Design the fork that holds a pipe camera's tilting eye and houses its drive. Datum: the pan axis, with distances to the rear.

- The eye is 35 mm wide and sweeps a radius of 32.2 mm. It turns on 8 mm trunnions, one hollow for wires, through 137 degrees each way, against a 3 mm pin 10 mm behind the axis. The pin is pressed through the left cheek with sealant, as it has gas at one end and water at the other. Stop load 70 N.
- A gear of 55 teeth, two idlers of 34 and a pinion of 15, module 0.4, lie outside the right cheek, with axes at 0, 17.8, 31.4 and 41.2 mm.
- The motor, 10 × 12 × 29.5 mm, lies across the fork on the last axis. It goes in from the right on a plate of 16 × 15.2 × 1.5 mm, which two M1.6 screws hold.
- A round 30.6 mm board with one flat and a tilt sensor sits at 49 mm.
- A rotating neck closes the rear at 54 mm: a 31 mm spigot 3.2 mm long, and four M2 screws on a 38 mm circle.
- A gas valve and an indicator lamp, both M5, screw into the top at 41 mm, 6.5 mm left and 8.5 mm right of the middle.

Separate covers close both cheeks. Gas inside, 1 bar of water outside. 200 a year.

The fork is bearing carrier, gearbox and pressure wall at once, so I make it from one block of 6061. It has no joint between cheeks and base that could leak or shift the bearings.

The gap is 35.6 mm wide, 0.3 mm clear on each side of the eye. Its floor at 33 mm clears the sweep by 0.8 mm. Each cheek is 4.5 mm thick. That holds a 12 mm seat for a bearing 2.5 mm wide and, behind it, an O-ring gland that leaves a 0.5 mm lip toward the eye.

From the rear, a 28.6 mm bore makes room for motor and wires and stops 2 mm short of the gap. The board's pocket behind it has a matching flat, so the board cannot turn. Seal grooves, 1.3 by 0.76 mm, surround the openings under both covers.

The gap is milled last, so that the bearing seats are cut while the block is still stiff.

The part in CadQuery (millimetres):

```python
"""Fork."""

import math
import cadquery as cq

SIDES = (1, -1)
FINE_CORD_W = 1.3
FINE_CORD_H = 0.76
CHEEK_LAND = 0.2
FORK_GAP = 17.8
FORK_X = 22.3
FORK_H = 20.5
FORK_NOSE = 16.5
BASE_Y = (33, 54)
FINE = 0.4
MOTOR_TEETH = 15
PAN_IDLER_TEETH = 34
PAN_TEETH = 55
PAN_IDLERS = [FINE * (PAN_TEETH + k * PAN_IDLER_TEETH) / 2 for k in (1, 3)]
PAN_MOTOR = PAN_IDLERS[1] + FINE * (PAN_IDLER_TEETH + MOTOR_TEETH) / 2
MOUNT_T = 1.5
MOUNT_Y = (34.5, 50.5)
PAN_STOP_R = 10
CAMERA_BOARD_Y, CAMERA_BOARD_FLAT, INDICATOR, CAMERA_VALVE = 49, 14.3, (-8.5, 41), (6.5, 41)


def polar(r, degrees):
    return r * math.cos(math.radians(degrees)), r * math.sin(math.radians(degrees))


def bolt_circle(d, count, first=0):
    return [polar(d / 2, first + 360 * k / count) for k in range(count)]


SPINDLE_SCREWS = bolt_circle(38, 4, 45)
CHEEK_SCREWS, HUB_SCREWS = ([(y, t * z) for y, z in half for t in SIDES] for half in ([(21, 12), (42, 13.5)], [(2, 14.5)]))
MOUNT_SCREWS = [(48.2, s * 3.5) for s in SIDES]


def on_x(x):
    return cq.Workplane("YZ", origin=(x, 0, 0))


def on_y(y):
    return cq.Workplane("XZ", origin=(0, y, 0))


def on_z(z):
    return cq.Workplane("XY", origin=(0, 0, z))


def bosses(plane, points, d, depth):
    return plane.pushPoints(points).circle(d / 2).extrude(depth)


def rounded_box(plane, u0, u1, v0, v1, r, depth):
    sketch = cq.Sketch().rect(u1 - u0, v1 - v0).vertices().fillet(r)
    return plane.center((u0 + u1) / 2, (v0 + v1) / 2).placeSketch(sketch).extrude(depth)


def cheek_room(plane, gap, depth):
    r, w, corner, bend = 11.7 + gap, 8 + gap, 3.2 + gap, 5 - gap
    end = MOUNT_Y[1] + 0.4 + gap
    # Centre of the bend between nose and straight side
    u, v = math.sqrt((r + bend) ** 2 - (w + bend) ** 2), w + bend
    k = r / (r + bend)
    return (
        plane.moveTo(u, -w)
        .lineTo(end - corner, -w)
        .tangentArcPoint((end, corner - w), relative=False)
        .lineTo(end, w - corner)
        .tangentArcPoint((end - corner, w), relative=False)
        .lineTo(u, w)
        .tangentArcPoint((k * u, k * v), relative=False)
        .threePointArc((-r, 0), (k * u, -k * v))
        .tangentArcPoint((u, -w), relative=False)
        .close()
        .extrude(depth)
    )


def camera_board(plane, gap, depth):
    """The flat keys the board, and so its tilt sensor, to the fork."""
    flat = CAMERA_BOARD_FLAT + gap
    return (
        plane.circle(15.3 + gap)
        .extrude(depth)
        .intersect(plane.center((20 - flat) / 2, 0).rect(20 + flat, 40).extrude(depth))
        .edges("|Y and <X")
        .fillet(6 + gap)
    )


fork = (
    on_x(-FORK_X)
    .circle(FORK_NOSE)
    .extrude(2 * FORK_X)
    .union(
        on_x(-FORK_X)
        .polyline([
            polar(FORK_NOSE, 97),
            polar(FORK_NOSE, -97),
            (BASE_Y[0], -FORK_H),
            (BASE_Y[1], -FORK_H),
            (BASE_Y[1], FORK_H),
            (BASE_Y[0], FORK_H),
        ])
        .close()
        .extrude(2 * FORK_X)
    )
    .cut(
        cq.Workplane("XY")
        .box(2 * FORK_GAP, BASE_Y[0] + 20, 2 * FORK_H)
        .translate((0, (BASE_Y[0] - 20) / 2, 0))
        .edges("|Z and >Y")
        .fillet(3.2)  # round corners
    )
    # Room for motor and board
    .cut(bosses(on_y(BASE_Y[1]), [(0, 0)], 28.6, BASE_Y[1] - BASE_Y[0] - 2))
    .cut(bosses(on_y(BASE_Y[1]), [(0, 0)], 31, BASE_Y[1] - CAMERA_BOARD_Y - 1))
    .cut(camera_board(on_y(BASE_Y[1]), 0.1, BASE_Y[1] - CAMERA_BOARD_Y))
    .cut(bosses(on_y(BASE_Y[1]), [(0, 0)], 33.6, 0.8))
    .cut(bosses(on_y(BASE_Y[1]), SPINDLE_SCREWS, 2, 6))
    .cut(bosses(on_x(FORK_X), [(PAN_MOTOR, 0)], 10.2, -10))
    .cut(rounded_box(on_x(-FORK_X), MOUNT_Y[0] - 0.1, MOUNT_Y[1] + 0.1, -7.7, 7.7, 3.2, MOUNT_T))
    .cut(rounded_box(on_x(-FORK_X), PAN_MOTOR - 5.2, PAN_MOTOR + 5.2, -7.4, 7.4, 2.1, 11))
    .cut(bosses(on_x(MOUNT_T - FORK_X), MOUNT_SCREWS, 1.6, 4.5))
    .cut(bosses(on_x(FORK_X), [(PAN_STOP_R, 0)], 3, FORK_GAP - FORK_X))
    .cut(bosses(on_x(-FORK_X), [(y, 0) for y in PAN_IDLERS], 3, 2.6))
    .cut(bosses(on_x(-FORK_X), [(0, 0)], 8.2, 2 * FORK_X))
    .cut(bosses(on_z(FORK_H), [INDICATOR, CAMERA_VALVE], 5, -12))
)

for s in SIDES:
    cheek = on_x(s * FORK_X)
    cord = cheek_room(cheek, CHEEK_LAND + FINE_CORD_W, -s * FINE_CORD_H).cut(
        cheek_room(cheek, CHEEK_LAND, -s * FINE_CORD_H)
    )
    fork = (
        fork.cut(bosses(cheek, [(0, 0)], 12, -s * 2.5))  # bearing MR128
        .cut(bosses(cheek, [(0, 0)], 11, -s * 2.8))
        .cut(bosses(cheek, [(0, 0)], 9.7, -s * 4))  # gland of the trunnion's O-ring
        .cut(cord)
        .cut(bosses(cheek, HUB_SCREWS, 1.6, s * (FORK_GAP - FORK_X)))
        .cut(bosses(cheek, CHEEK_SCREWS, 2, -s * 5.5))
    )

result = fork
```
